A feed hopper on a pond boat needs a lid that keeps rain off the pellets and opens with one hand. Zero is the centre of the hopper's rim, at its top edge. The rim measures 462 x 511 mm outside, the long way fore and aft.

- Foam seal under the roof, 6 mm thick; the rim should squeeze it to 4.
- Two hinges behind. Their leaves lie on an upright face 5 mm behind the rim, with M4 screws at 191 and 215 mm to each side, 5 mm below the rim's top.
- Handle on top, on the centreline: M6 screws 58.5 mm ahead and 73.5 mm behind.
- Quarter-turn lock, M16 with flats 13 mm apart, 25.5 mm ahead and 55 mm to the right, as seen by someone who stands in front and faces the hinges.
- A separate stiffener crosses under the roof near the middle.

The hinges together hold 5 N m. Hands pull with up to 20 N. 50 a year.

Rain must run past the rim, so the lid is a shallow pan: 472 x 521 mm with a 20 mm skirt all round. The skirt clears the rim by 3 mm on every side and hangs 14 mm below its top. The roof's underside lies 4 mm above the rim, which sets the seal's squeeze.

It is one sheet of 2 mm 5052-H32, laser-cut, with four skirts bent up on the brake. The corners are welded shut, which ties the skirts together, and the lid is then powder coated. The sheet weighs about 1.5 kg. At 265 mm from the hinges that is 4 N m, which leaves 1 N m of the hinges' hold for handle, lock and stiffener.

Sheet this thin takes no useful thread, so clinch nuts sit in the roof for the handle and in the rear skirt for the hinges. The lock's hole is a double D, which keeps its housing from turning with the lever.

CAD program (build123d, mm):

```python
"""Lid. Its four corners are welded shut.
Zero lies 37.5 mm behind the rim's centre and 499 mm below its top edge; x runs to the right, y to the rear and z up."""

from math import atan2, copysign, degrees, tan
from build123d import *

SHEET = 2
CLINCH_HOLE = {4: 5.4, 5: 6.4, 6: 8.7}
PANEL_THREAD = 16
PANEL_PLAY = 0.3
LOCK_FLATS = (-6.5, 6.5)
LID_X, LID_FRONT, LID_REAR, LID_TOP, LID_SKIRT = 236, -298, 223, 505, 20
HANDLE_PITCH = 132
LID_HANDLE_Y = -30
LOCK_AT = (55, -63)
HINGE_X = 203
HINGE_Y = LID_REAR + 5
HINGE_Z = 484
HINGE_LEAF = 2
HINGE_SCREW_X = 12
HINGE_UP = 10
X, Y, Z = Vector(1, 0, 0), Vector(0, 1, 0), Vector(0, 0, 1)
FOOTED = (Align.CENTER, Align.CENTER, Align.MIN)
SIDES = (-1, 1)


def seat(at, normal, across=None):
    """A place on a face, with z pointing out of it."""
    return Location(Plane(at, x_dir=across, z_dir=normal))


def holes(places, d, depth):
    with Locations(*places):
        Hole(d / 2, depth)


def block(x, y, z, mode=Mode.ADD):
    """A box between two values on each axis."""
    with Locations((sum(x) / 2, sum(y) / 2, sum(z) / 2)):
        Box(*(abs(b - a) for a, b in (x, y, z)), mode=mode)


def rod(d, z0, z1, at=(0, 0), mode=Mode.ADD):
    with Locations((*at, min(z0, z1))):
        Cylinder(d / 2, abs(z1 - z0), align=FOOTED, mode=mode)


def d_bar(d, flats, z0, z1):
    """A round bar with a flat at each given x."""
    with BuildPart() as bar:
        rod(d, z0, z1)
        for x in flats:
            block((x, copysign(d, x)), (-d, d), (z0, z1), Mode.SUBTRACT)
    return bar.part


def d_holes(places, thread, flats, depth):
    """Panel holes that keep a flatted barrel from turning."""
    cutter = d_bar(thread + PANEL_PLAY, [x + copysign(PANEL_PLAY / 2, x) for x in flats], -depth, depth)
    with Locations(*places):
        add(cutter, mode=Mode.SUBTRACT)


def bent_sheet(axes, path, t, spans, radii=None):
    """A sheet with parallel bends. path: the corners of one face on two axes, with the metal to its left.
    spans: each flange's extent on the third axis, (from, to), or (from, to, from, to) at its two ends.
    radii: inside radii by corner, where they are not t."""
    u, v, w = {"XY": (X, Y, Z), "XZ": (X, Z, Y), "YZ": (Y, Z, X)}[axes]
    corners = [u * a + v * b for a, b in path]
    ways = [(b - a).normalized() for a, b in zip(corners, corners[1:])]
    lefts = [v * d.dot(u) - u * d.dot(v) for d in ways]
    turns = [0, *(atan2(b.dot(left), b.dot(a)) for a, b, left in zip(ways, ways[1:], lefts)), 0]
    rounds = [(radii or {}).get(k, t) + t * (turn > 0) for k, turn in enumerate(turns)]
    backs = [r * tan(abs(turn) / 2) for r, turn in zip(rounds, turns)]
    solids, ends = [], []
    for k, (way, left, span) in enumerate(zip(ways, lefts, spans)):
        lo0, hi0, lo1, hi1 = (*span, *span)[:4]
        length = (corners[k + 1] - corners[k]).length
        ends.append([(corners[k] + way * s, lo0 + (lo1 - lo0) * s / length, hi0 + (hi1 - hi0) * s / length) for s in (backs[k], length - backs[k + 1])])
        (a, a0, a1), (b, b0, b1) = ends[k]
        solids.append(Solid.extrude(Face(Wire.make_polygon([a + w * a0, b + w * b0, b + w * b1, a + w * a1])), left * t))
        if abs(turns[k]) > 1e-6:
            c, c0, c1 = ends[k - 1][1]
            lo, hi, side = max(a0, c0), min(a1, c1), 1 if turns[k] > 0 else -1
            root = c + w * lo
            edge = Face(Wire.make_polygon([root, c + w * hi, c + w * hi + lefts[k - 1] * t, root + lefts[k - 1] * t]))
            solids.append(Solid.revolve(edge, degrees(abs(turns[k])), Axis(c + lefts[k - 1] * side * rounds[k], ways[k - 1].cross(way))))
    return solids[0].fuse(*solids[1:]).clean()


hinge_places = [Pos(s * HINGE_X, HINGE_Y, HINGE_Z) for s in SIDES]
hinge_upper = [seat((s * HINGE_SCREW_X, LID_REAR + HINGE_LEAF - HINGE_Y, HINGE_UP), Y) for s in SIDES]
lid_hinge_seats = [h * p for h in hinge_places for p in hinge_upper]
handle_feet = [Pos(s * HANDLE_PITCH / 2, 0, 0) for s in SIDES]
LID_HANDLE = seat((0, LID_HANDLE_Y, LID_TOP), Z, Y)
LID_LOCK = Pos(*LOCK_AT, LID_TOP)


def tray(x, front, rear, floor, brim, t):
    """A pan with four walls from floor to brim; the side walls stand between the end walls."""
    way, inset = 1 if brim > floor else -1, 2 * t
    across = [(-x, brim), (-x, floor), (x, floor), (x, brim)][::way]
    along = [(front, brim), (front, floor), (rear, floor), (rear, brim)][::way]
    side = (front + t + 0.2, rear - t - 0.2)
    add(bent_sheet("XZ", across, t, [side, (front + inset, rear - inset), side]))
    add(bent_sheet("YZ", along, t, [(0.3 - x, x - 0.3), (inset - x, x - inset), (0.3 - x, x - 0.3)]))


with BuildPart() as part:
    tray(LID_X, LID_FRONT, LID_REAR, LID_TOP, LID_TOP - LID_SKIRT, SHEET)
    holes([LID_HANDLE * p for p in handle_feet], CLINCH_HOLE[6], 2 * SHEET)
    d_holes([LID_LOCK], PANEL_THREAD, LOCK_FLATS, 2 * SHEET)
    holes(lid_hinge_seats, CLINCH_HOLE[4], HINGE_LEAF + 2 * SHEET)

result = part.part
```
